A 2 mm steel plate that carries a fuse switch is held at four places above the floor of a plastic box, and this part joins plate and floor at each of them. Taking the screw's axis and the top of the floor boss as datum, the boss is 8.8 mm across at its top and has a 3.5 mm pilot hole for a 4.2 mm tapping screw; the plate's back lies 7 mm above it, its edge 5 mm beyond the axis, with a 4.6 mm slot for the screw, and the box wall follows at 13 mm. The part is slid onto the plate's edge before the plate goes into the box, then holds against up to 114 N outward (200 N at the switch handle x 209/250 x 68/100), and 80,000 are made a year.

The part has to grip a sheet edge and stand on a boss, so it is a block with a slot above a foot. Glass-filled polyamide stays stiff under the screw head, and a slide in the injection mould forms the slot.

The slot is 2.25 mm high, so that sheet on the thick side still enters. Two ribs, 0.8 mm wide and 0.25 mm high, bring it down to 2 mm; they crush as sheet over 2 mm slides in. Thinner sheet keeps a little play until the screw draws the lip down onto it, so the part can slip off while the plate goes into the box. The ribs must become 0.45 mm high, with sloped front ends: they then leave 1.8 mm and also grip the thinnest sheet sold as 2 mm, about 1.85 mm. A 3 mm back wall stops the plate's edge 5 mm beyond the screw.

The screw runs through lip, plate and foot. Its head sits on the 3.25 mm lip right above the sheet, so the 114 N passes into the screw and hardly bends the lip.

The foot rests on the boss and fills the 7 mm up to the plate. A 17 mm collar reaches 4 mm down round the boss, and a 3.4 mm slit opens the lip behind the screw hole.

The model, in build123d:

```python
"""Plate holder. The screw's axis is x = y = 0; z = 0 is the back of the box, 15 mm below the top of the floor boss."""

from build123d import *

DRAFT = 0.6
WALL = 3
GRID = 25
BOSS_Z = 15
PLATE_L = 260
PLATE_T = 2
PLATE_Z = 22
CRUSH = 0.25
HOLDER_Y = 5 * GRID
HOLDER_W = 15
HOLDER_TOP = 27.5
HOLDER_HOLE = 4.6
COLLAR_D, COLLAR_Z = 17, 11
CUT = Mode.SUBTRACT
FLAT = [Plane.XY]


def grow(outline, start, end, draft=DRAFT, mode=Mode.ADD, on=FLAT):
    """Extrudes a sketch from start to end on each plane, narrowing by the draft."""
    solid = extrude(outline, abs(end - start), dir=(0, 0, 1), taper=draft, mode=Mode.PRIVATE)
    solid = solid if end > start else solid.mirror(Plane.XY)
    add([plane.offset(start) * solid for plane in on], mode=mode)


def pad(width, y, start, end, x=(0,), r=0, **how):
    """A rectangle at each x, from y[0] to y[1] or y long about the middle."""
    y0, y1 = y if isinstance(y, tuple) else (-y / 2, y / 2)
    with BuildSketch(mode=Mode.PRIVATE) as plan:
        with Locations([(u, (y0 + y1) / 2) for u in x]):
            RectangleRounded(width, y1 - y0, r) if r else Rectangle(width, y1 - y0)
    grow(plan.sketch, start, end, **how)


def boss(d, start, end, at=((0, 0),), **how):
    with BuildSketch(mode=Mode.PRIVATE) as plan:
        with Locations(*at):
            Circle(d / 2)
    grow(plan.sketch, start, end, **how)


edge, seat = PLATE_L / 2 - HOLDER_Y, PLATE_Z - WALL
with BuildPart() as holder:
    pad(HOLDER_W, (-5, edge + WALL), seat, HOLDER_TOP, r=0.8, draft=1)
    boss(COLLAR_D, seat, COLLAR_Z, draft=2)
    boss(COLLAR_D - 4, COLLAR_Z, seat - 1.5, draft=2, mode=CUT)
    boss(9, seat - 1.5, BOSS_Z, draft=2)
    pad(COLLAR_D, (-COLLAR_D, edge), PLATE_Z, PLATE_Z + PLATE_T + CRUSH, draft=0, mode=CUT)
    pad(0.8, (-4, edge), PLATE_Z + PLATE_T, PLATE_Z + PLATE_T + CRUSH, x=(-3.3, 3.3), draft=0)
    boss(HOLDER_HOLE + 0.1, BOSS_Z, PLATE_Z, mode=CUT)
    boss(HOLDER_HOLE, HOLDER_TOP, PLATE_Z, mode=CUT)
    pad(3.4, (0, COLLAR_D), HOLDER_TOP, PLATE_Z + PLATE_T, draft=1, mode=CUT)

result = holder.part
```
